Live copper bars at the rear of a 400 V servo motor must be shut off from the metal shield behind them, and the power plug needs a guide. Take the motor's axis and the front face of the bars' carrier as datum, heights rearward, with the plug on the +X side and, seen from the front, +Y a quarter turn anticlockwise from it.

The carrier spans radius 20.5 to 32.6 mm; a foot along its inner edge stands 1.7 mm forward of the datum, on the inner cheeks of the coils' bobbins. Their outer cheeks end at the datum and reach radius 33.1 mm. The bars' forks reach 7.4 mm, and six pillars on the carrier end at 7.6 mm. Three tabs of 2.8 x 0.5 mm stand at X = 28.7 mm, Y = 5, 0 and -5 mm, and end at 14.7 mm. The plug is 15 x 5.5 mm and has a groove 1.3 mm wide and 1 mm deep in its outer long side, at Y = 2.5 mm.

The shield leaves free radius 19.1 to 34.4 mm and a height of 9.5 mm, with a window of 18.7 x 9.2 mm round the tabs. The casing reaches 110 °C, the winding in front of the carrier 143 °C. The stator is dipped in resin with the cover on and the tabs masked; the resin bonds the cover to the carrier. 30,000 a year.

The room is a ring, so the cover is a trough: a 1.1 mm roof resting on the pillars at 7.6 mm, with 0.9 mm skirts inside and outside the carrier. The skirts run 1.2 mm past the carrier's front face, so no bar has a straight path to the metal.

PBT-GF30 in grade V0 insulates and resists fire. The carrier keeps the cover off the winding, so it runs between the two temperatures; a heat run must confirm that the grade stands this for life. It is injection-moulded. Skirts and shroud are drafted along the axis, so a two-part mould forms everything.

The tabs pass through slots of 3.2 x 0.9 mm into a shroud 6.5 mm high, which ends 0.5 mm beyond their tips and protects them. Outside it measures 17.5 x 8 mm, so it passes through the window and lines its edges. Inside, it leaves the plug 0.15 mm a side. A rib at Y = 2.5 mm fits the plug's groove, and a plug turned round will not enter.

The model, in build123d:

```python
"""Bar cover."""

from functools import cache
from build123d import *

BAR_T = 0.5
TAB_X = 28.7
TAB_W = 2.8
TAB_PITCH = 5
ROOF_H, ROOF_T, SKIRT_L, SKIRT_IN, SKIRT_OUT, SKIRT_T = 7.6, 1.1, 1.2, 20.3, 33.4, 0.9  # the bar cover
POWER_PLUG_L = 15
POWER_PLUG_W = 5.5
POWER_KEY = 1
POWER_PLAY = 0.15
SHROUD_H = 6.5
SHROUD_L, SHROUD_W = (size + 2 * (POWER_PLAY + ROOF_T) for size in (POWER_PLUG_L, POWER_PLUG_W))
DOWN = (Align.CENTER, Align.CENTER, Align.MAX)


def section(points, rounds=()):
    """Half section (r, z) of a round feature; rounds: (number of the corner, radius)."""
    with BuildSketch(Plane.XZ) as half:
        Polygon(*points, align=None)
        for k, radius in rounds:
            fillet(half.vertices().sort_by_distance((*points[k], 0))[0], radius)
    return half.sketch


TAB_Y = {"U": TAB_PITCH, "V": 0, "W": -TAB_PITCH}


def plug_outline(play=0):
    """The power plug's outline, seen from the front and larger by play all round, with the groove that keys it."""
    with BuildSketch() as outline:
        with Locations((TAB_X, 0)):
            RectangleRounded(POWER_PLUG_W + 2 * play, POWER_PLUG_L + 2 * play, 0.85 + play)
        with Locations((TAB_X + POWER_PLUG_W / 2, TAB_PITCH / 2)):
            Rectangle(2 * (POWER_KEY - play), POWER_KEY + 2 * (POWER_PLAY - play), mode=Mode.SUBTRACT)
    return outline.sketch


@cache
def make_bar_cover():
    """A trough that shuts bars, forks and the posts for the coils' ends off from the shield. The tabs stand through its roof into a keyed shroud.
    Z = 0 is the carrier's front face and Z points forward, so heights rearward are negative here."""
    top, lean_in, lean_out = -ROOF_H - ROOF_T, 0.15, 0.5
    with BuildPart() as cover:
        revolve(section([(SKIRT_IN - SKIRT_T, SKIRT_L), (SKIRT_IN, SKIRT_L), (SKIRT_IN + lean_in, -ROOF_H), (SKIRT_OUT - lean_out, -ROOF_H), (SKIRT_OUT, SKIRT_L), (SKIRT_OUT + SKIRT_T, SKIRT_L),
                         (SKIRT_OUT + SKIRT_T - lean_out, top), (SKIRT_IN - SKIRT_T + lean_in, top)], [(2, 0.3), (3, 0.3), (6, 1.2), (7, 1.2)]))
        with BuildSketch(Plane.XY.offset(-ROOF_H - 0.1)):
            with Locations((TAB_X, 0)):
                RectangleRounded(SHROUD_W, SHROUD_L, 2)
        extrude(amount=0.1 - ROOF_T - SHROUD_H, taper=0.6)
        extrude(Plane.XY.offset(top) * plug_outline(POWER_PLAY), -SHROUD_H, taper=-0.6, mode=Mode.SUBTRACT)
        with Locations(*[(TAB_X, y, -ROOF_H) for y in TAB_Y.values()]):
            Box(TAB_W + 0.4, BAR_T + 0.4, ROOF_T, align=DOWN, mode=Mode.SUBTRACT)
    return cover.part


result = make_bar_cover()
```
